A hand-set lift carries a camera head on a stainless arm. At each side of the head, a fixed shoulder screw of 6 mm diameter passes through the arm's end, and something must keep the arm from wandering along it. The gap between the head's anodised aluminium side and the arm's inner face is 6.9 mm. The arm's end is 14.4 mm wide and turns on an 8 mm bronze bush set flush in it. The joint swings by 60 degrees, a few times a day, wet and gritty, with only light side forces. 600 pieces a year.

The piece only has to fill a gap and rub, so a plain ring does it, turned and parted from acetal rod. Acetal slides on stainless steel without grease and doesn't scratch the anodised side. Nylon would swell: 1.5 % of the length is 0.1 mm, half of the play.

It is 6.7 mm long, which leaves 0.2 mm in the gap, enough to swing freely without a visible wobble of the head. The bore of 6.2 mm goes loosely over the shoulder. At 12 mm outside it reaches well past the 8 mm bush, so it bears on the arm itself, and stays inside the arm's 14.4 mm. The outer edges are broken by 0.3 mm.

CAD program (CadQuery, mm):

```python
"""Arm spacer."""

import cadquery as cq

SPACER_BORE, SPACER_EDGE = 6.2, 0.3

length = 6.7
bore = SPACER_BORE
d = 12

result = (
    cq.Workplane("XY")
    .circle(d / 2)
    .extrude(length)
    .edges("%CIRCLE")
    .chamfer(SPACER_EDGE)
    .faces(">Z")
    .workplane()
    .hole(bore)
)
```
